The foot of a 30 kg walking robot needs a stiff base under its ankle bracket, 400 a year. With x forward from the ankle axis, the bracket stands on top, ends at x = 27 and has M4 threads at x = -40, -8 and 12, y = ±18.5. A cover encloses the base from above; its inside runs from x = -99 to 120 and is 96 mm wide, and its M3 screws come down at x = -72 and 78, y = ±20. A flat rubber sole is glued underneath, so nothing may stand out there. At its peak the ankle presses the toe, at x = 122, on the floor with 65 N m / 0.122 m = 533 N.

The part is flat, so it is cut by water jet from 5 mm 7075-T6, then drilled, countersunk and tapped in a jig. A laser would leave fine cracks in this alloy's melted edges, and the edges of the front slots are loaded at every step. At 217 x 94 mm it fills the cover with about 1 mm to spare.

Six slots lighten it. The four in front of the bracket decide the thickness, because there the plate carries the toe alone. At x = 34 it is 91 mm wide less four slots of 12, so 43 mm remain. The moment is 533 N x 0.088 m = 47 N m, and the section modulus 43 x 5² / 6 = 179 mm³, which gives about 260 MPa. 7075-T6 yields near 500.

The bracket's six M4 screws come from below with countersunk heads, which take about 2.2 of the 5 mm and leave the underside flat for the sole. The cover's M3 screws find their threads in the plate itself.

The part in CadQuery (millimetres):

```python
"""Foot plate."""

import cadquery as cq

WALL = 2
CLEAR = {2: 2.4, 3: 3.4, 4: 4.5, 5: 5.5, 6: 6.6}  # ISO 273 medium
SUNK = 2.24  # ISO 10642 head, in diameters
FOOT_HEEL = -101
FOOT_TOE = 122
FOOT_HALF = 50
FOOT_PLATE = 5
FOOT_BRACKET_SPOTS = [(x, y) for x in (-40, -8, 12) for y in (-18.5, 18.5)]
FOOT_COVER_SPOTS = [(x, y) for x in (-72, 78) for y in (-20, 20)]


def footprint(height, inset=0.0, toe=0.0):
    heel, tip, half = FOOT_HEEL + inset, FOOT_TOE - inset - toe, FOOT_HALF - inset
    return (
        cq.Workplane("XY")
        .polyline([(heel, 4 - half), (tip, -half), (tip, half), (heel, half - 4)])
        .close()
        .extrude(height)
        .edges("|Z and <X")
        .fillet(32 - inset)
        .edges("|Z and >X")
        .fillet(42 - inset)
    )


plate = (
    footprint(FOOT_PLATE, WALL + 1)
    .faces("<Z")
    .workplane(origin=(0, 0, 0))
    .pushPoints([(x, y) for x in (48, -71) for y in ((-30, -10, 10, 30) if x > 0 else (0,))])
    .slot2D(40, 12)
    .cutThruAll()
    .faces("<Z")
    .workplane(origin=(0, 0, 0))
    .center(FOOT_TOE - 26, 0)
    .slot2D(58, 18, 90)
    .cutThruAll()
    .faces("<Z")
    .workplane(origin=(0, 0, 0))
    .pushPoints(FOOT_BRACKET_SPOTS)
    .cskHole(CLEAR[4], SUNK * 4, 90)
    .faces("<Z")
    .workplane(origin=(0, 0, 0))
    .pushPoints(FOOT_COVER_SPOTS)
    .hole(3)
)

result = plate
```
